This is the visible white floor of a 3.2 kg table-top robot, and everything else stands on it. From its centre, with y to the rear, M4 screws from below hold a tower at x = −20 and 70, y = ±52, a rear panel at x = ±48.5, y = 56 and 69, and a two-part plastic torso at (±66, ±68) and (±166, ±14). Four 3 mm dowels at (±163, ±25) locate the torso, whose oval rim, about 367 × 166 mm, hangs 2.5 mm below the plate's upper face and should not show. M2.5 standoffs carry a computer on 58 × 49 mm centred at (−124, 15) and an amplifier on 46 × 28 mm centred at (122, 14). The plate rests on rubber feet 12 mm across and 3 mm high, and must stay steady when a hand presses down with 100 N up to 95 mm ahead of centre. We need 20 a year.

The plate must hide the torso's rim, locate it and spread the feet. I rout it from 8 mm white ABS sheet, which needs no mould and no paint.

The outline is 380 × 176 mm, built from tangent arcs. A groove 12 mm wide and 3 mm deep, 1.5 mm inside the edge, takes the rim.

Plastic creeps under a tight screw. Each torso screw therefore clamps a steel sleeve, pressed into a 5.9 mm hole through the 5 mm left above an 11 mm counterbore. Tower and panel screws are countersunk, so no screw head stands below the underside.

The dowel holes are reamed to 2.98 mm and stop 5.5 mm down, with 1.6 mm of floor under the drill's point.

Six feet sit in recesses 1.5 mm deep, at (±85, ±75) and (±179, 0), close to the edge. A hand 95 mm ahead is still 20 mm outside the front pair: 2.0 N m of tipping against 31 N × 75 mm = 2.3 N m at best. That margin is thin.

CAD program (CadQuery, mm):

```python
"""Base plate."""

import math
from itertools import pairwise
import cadquery as cq

CHEST_SCREW, SHOULDER_SCREW = (66, -68), (166, -14)  # at the front, on the right side
SHOULDER_PIN = (163, -25)
HALF_SCREWS = [(s * x, y) for x, y in (CHEST_SCREW, SHOULDER_SCREW) for s in (1, -1)]
TORSO_SCREWS = HALF_SCREWS + [(-x, -y) for x, y in HALF_SCREWS]
TORSO_PINS = [(a * SHOULDER_PIN[0], b * SHOULDER_PIN[1]) for a in (1, -1) for b in (1, -1)]
HATCH_W = 108
BASE_ARCS = [(1750, 2), (225, 18), (97, 45), (55, 25)]  # radius and turn of a quarter's arcs: 380 x 176
BASE_T = 8
FOOT_RECESS = 13
FOOT_SUNK = 1.5
GROOVE_FROM, GROOVE_W, GROOVE_DEPTH = 1.5, 12, 3  # takes the torso's rim with at least 1.5 of play each way
FEET = [(x, y) for x in (-85, 85) for y in (-75, 75)] + [(-179, 0), (179, 0)]  # close to the edge all round
BASE_SLEEVE_HOLE = 5.9
HEAD_RECESS = 11
HEAD_SUNK = 3
BASE_PIN_SUNK = 5.5
BASE_PIN_POINT = 0.9
CSK_D, CSK_SUNK = 9, 0.1  # ISO 10642 M4
TOWER_SCREWS = [(x, y) for x in (-20, 70) for y in (-52, 52)]
PIN_HOLE = 2.98
COMPUTER_AT, COMPUTER_HOLES = (-114, 15), [(x, y) for x in (-39, 19) for y in (-24.5, 24.5)]  # holes on 58 x 49
AMPLIFIER_AT, AMPLIFIER_HOLES = (122, 14), [(x, y) for x in (-23, 23) for y in (-14, 14)]
PANEL_FOOT_W = 11
PANEL_FOOT_X = (HATCH_W - PANEL_FOOT_W) / 2
PANEL_SCREWS = [(s * PANEL_FOOT_X, y) for s in (-1, 1) for y in (56, 69)]
M4_CLEAR = 4.5
BASE_SCREWS = TOWER_SCREWS + PANEL_SCREWS
STANDOFFS = [(a + x, b + y) for (a, b), holes in ((COMPUTER_AT, COMPUTER_HOLES), (AMPLIFIER_AT, AMPLIFIER_HOLES)) for x, y in holes]


def base_arcs(inset=0):
    """The base's outline, or a line inset from it, as (start, middle, end), anticlockwise from the front."""
    turns = [sum(turn for _, turn in BASE_ARCS[:k]) for k in range(len(BASE_ARCS) + 1)]
    depth = sum((r - inset) * (math.cos(math.radians(a)) - math.cos(math.radians(b))) for (r, _), (a, b) in zip(BASE_ARCS, pairwise(turns)))

    def spoke(radius, heading):
        angle = math.radians(heading)
        return cq.Vector(radius * math.sin(angle), -radius * math.cos(angle))

    arcs, start, heading = [], cq.Vector(0, -depth), 0
    for radius, turn in 2 * (BASE_ARCS + BASE_ARCS[::-1]):
        r = radius - inset
        centre = start - spoke(r, heading)
        arcs.append((start, centre + spoke(r, heading + turn / 2), centre + spoke(r, heading + turn)))
        start, heading = arcs[-1][2], heading + turn
    return arcs


def base_outline(inset=0):
    arcs = base_arcs(inset)
    outline = cq.Workplane("XY").moveTo(arcs[0][0].x, arcs[0][0].y)
    for _, middle, end in arcs:
        outline = outline.threePointArc((middle.x, middle.y), (end.x, end.y))
    return outline.close()


groove = (
    base_outline(GROOVE_FROM)
    .extrude(GROOVE_DEPTH)
    .cut(base_outline(GROOVE_FROM + GROOVE_W).extrude(GROOVE_DEPTH))
    .translate((0, 0, BASE_T - GROOVE_DEPTH))
)

pin_hole = (
    cq.Workplane("XZ")
    .polyline([
        (0, BASE_T),
        (PIN_HOLE / 2, BASE_T),
        (PIN_HOLE / 2, BASE_T - BASE_PIN_SUNK),
        (0, BASE_T - BASE_PIN_SUNK - BASE_PIN_POINT),
    ])
    .close()
    .revolve(360, (0, 0), (0, 1))
    .val()
)
pin_holes = cq.Workplane("XY").pushPoints(TORSO_PINS).eachpoint(lambda loc: pin_hole.moved(loc))

base = (
    base_outline()
    .extrude(BASE_T)
    .cut(groove)
    .cut(pin_holes)
    # from below, where y is flipped
    .faces("<Z")
    .workplane(origin=(0, 0, 0))
    .pushPoints([(x, -y) for x, y in BASE_SCREWS])
    .cskHole(M4_CLEAR, CSK_D + 2 * CSK_SUNK, 90)
    .pushPoints([(x, -y) for x, y in TORSO_SCREWS])
    .cboreHole(BASE_SLEEVE_HOLE, HEAD_RECESS, HEAD_SUNK)
    .pushPoints([(x, -y) for x, y in STANDOFFS])  # M2.5
    .hole(2.5)
    .pushPoints([(x, -y) for x, y in FEET])
    .circle(FOOT_RECESS / 2)
    .cutBlind(-FOOT_SUNK)
)

result = base
```
